Between a robot's roll servo and its gripper sits a hub that turns the hand with up to 0.4 N m, carries about 0.1 N m of bending from the payload, and holds the end of the arm's cloth sleeve away from the gripper's gears. From the centre of the servo's 20 mm disc horn (four M3 threads on a 7 mm radius, a 5.7 mm screw head in the middle), the gripper's palm is an upright plate 6 mm thick and 41 mm wide at its foot, widening evenly to 56 mm at 19.9 mm up, centred on the axis, with its lower edge 4.4 mm up and M3 threads at x ±16.5, 7.9 mm up, reached from the front. The case of the gripper's servo hangs behind the palm, back to 30.7 mm from the axis and down to 11 mm above the horn, with one ear, 7 to 9.2 mm behind the axis, down to 4.9 mm, and its lead comes down at x 10, 26.7 mm behind the axis; the sleeve ends in an elastic band 4 mm wide, 120 mm round when slack, that should stretch by about a third. One goes into each of 100 arms a year.

Three jobs share one piece: a disc on the horn, lugs for the palm and a collar for the cloth. Printed solid in ABS on its horn face, it needs no joints between them.

The disc is 4.4 mm thick with 2.6 mm left under the horn screws, and its 6.0 mm bore centres on the horn's screw head. Tall front lugs take the palm's screws; thin rear lugs stand 0.25 mm off and only guide it.

The collar's groove is about 160 mm round, which stretches the band by a third. It is two half ellipses, 18 mm deep in front and 33 mm behind, because the gripper's lead has to come down inside it. At 10.4 mm it ends 0.6 mm below the servo's case.

Two beads stand 1.5 mm proud and keep the band in its 4.2 mm groove. They slope underneath, to print without support. Notches in front let the palm's screws in.

The model, in CadQuery:

```python
"""Hand hub. Sits on the roll horn; the palm stands between its lugs. Its collar holds the sleeve's cuff between two beads, and off the gears."""

import cadquery as cq

HAND = 92
M3_CLEAR = 3.4
M3_HEAD_ROOM = 6.2
LEAD_IN = 0.4
PLAY = 0.25  # behind the palm
WRIST_TOP = 42
PLATE_T = 6
PALM_BOTTOM, PALM_FOOT_W, PALM_SCREW_X, PALM_SCREW_Y = -30.5, 41, 16.5, -27
HUB_D, HUB_WEB, LUG_W, LUG_T, LUG_H, REAR_LUG_W, REAR_LUG_T, REAR_LUG_H = 22, 2.6, 8.5, 6, 7.6, 6, 2.6, 5.6
COLLAR_HALF, COLLAR_FRONT, COLLAR_REAR, COLLAR_H, COLLAR_WALL, COLLAR_SPOKE = 25.5, 18, 33, 10.4, 1.3, 2  # round the palm's foot and the gripper's lead
GROOVE_Z, GROOVE_W, GROOVE_DEPTH, GROOVE_LAND = 3.6, 4.2, 1.5, 0.6  # for the cuff's elastic

MINI_UP, MINI_COLLAR_H = 8, 1.5  # case above the ears' underside, and the collar on it
SPLINE_H = 3.8
HORN_WEB = 1.8
HORN_SCREW_R = 7
HUB_Z = WRIST_TOP + MINI_UP + MINI_COLLAR_H + SPLINE_H + HORN_WEB
HUB_T = HAND + PALM_BOTTOM - HUB_Z


def collar_outline(out=0, z=0):
    """Two half ellipses, so far outside the floor of the collar's groove."""
    half = COLLAR_HALF + out
    return (
        cq.Workplane("XY", origin=(0, 0, z))
        .moveTo(half, 0)
        .ellipseArc(half, COLLAR_REAR + out, 0, 180)
        .ellipseArc(half, COLLAR_FRONT + out, 180, 360)
        .close()
    )


sunk, top = COLLAR_WALL / 4, GROOVE_Z + GROOVE_W
hub = collar_outline().extrude(COLLAR_H)
for start, end in ((GROOVE_Z - GROOVE_LAND - GROOVE_DEPTH, GROOVE_Z), (top, COLLAR_H)):  # the beads slope underneath, to print
    sections = [collar_outline(-sunk, start - sunk), collar_outline(GROOVE_DEPTH, start + GROOVE_DEPTH), collar_outline(GROOVE_DEPTH, end)]
    hub = hub.union(cq.Workplane(obj=cq.Solid.makeLoft([s.val() for s in sections], True)))
hub = hub.cut(collar_outline(-COLLAR_WALL).extrude(COLLAR_H))

plate = (
    cq.Workplane("XY")
    .circle(HUB_D / 2)
    .extrude(HUB_T)
    .union(
        cq.Workplane("XY")
        .center(0, (REAR_LUG_T - LUG_T + PLAY) / 2)
        .rect(2 * COLLAR_HALF, PLATE_T + LUG_T + REAR_LUG_T + PLAY)
        .extrude(HUB_T)
    )
    .union(cq.Workplane("XY").rect(COLLAR_SPOKE, 2 * COLLAR_REAR).extrude(HUB_T))
    .intersect(collar_outline(-COLLAR_WALL / 2).extrude(HUB_T))
)
lugs = (
    cq.Workplane("XY", origin=(0, 0, HUB_T))
    .pushPoints([(x * (PALM_FOOT_W - LUG_W) / 2, -(PLATE_T + LUG_T) / 2) for x in (-1, 1)])
    .rect(LUG_W, LUG_T)
    .extrude(LUG_H)
)
rear_lugs = (
    cq.Workplane("XY", origin=(0, 0, HUB_T))
    .pushPoints([(x * (PALM_FOOT_W - REAR_LUG_W) / 2, (PLATE_T + REAR_LUG_T) / 2 + PLAY) for x in (-1, 1)])
    .rect(REAR_LUG_W, REAR_LUG_T)
    .extrude(REAR_LUG_H)
)
hub = hub.union(plate).union(lugs).union(rear_lugs)
hub = (
    hub.edges("|X")
    .edges(cq.selectors.BoxSelector((-COLLAR_HALF, -PLATE_T, HUB_T + 1), (COLLAR_HALF, PLATE_T, HUB_T + LUG_H + 1)))
    .chamfer(LEAD_IN)
)

hub = (
    hub.copyWorkplane(cq.Workplane("XY", origin=(0, 0, HUB_T)))
    .pushPoints([(0, 0)])
    .hole(M3_HEAD_ROOM - 0.2)  # centres on the head of the horn's screw
    .polarArray(HORN_SCREW_R, 45, 360, 4)
    .cboreHole(M3_CLEAR, M3_HEAD_ROOM, HUB_T - HUB_WEB)
)

palm_screw_z = HUB_T + PALM_SCREW_Y - PALM_BOTTOM
hub = hub.cut(
    cq.Workplane("XZ")
    .pushPoints([(x * PALM_SCREW_X, palm_screw_z) for x in (-1, 1)])
    .circle(M3_CLEAR / 2)
    .extrude(PLATE_T + LUG_T)
)
hub = hub.cut(  # the palm's screws go in through notches in the collar
    cq.Workplane("XZ", origin=(0, -(PLATE_T / 2 + LUG_T), 0))
    .pushPoints([(x * PALM_SCREW_X, palm_screw_z + LUG_H / 2) for x in (-1, 1)])
    .slot2D(LUG_H + M3_HEAD_ROOM, M3_HEAD_ROOM, 90)
    .extrude(COLLAR_FRONT)
)

result = hub
```
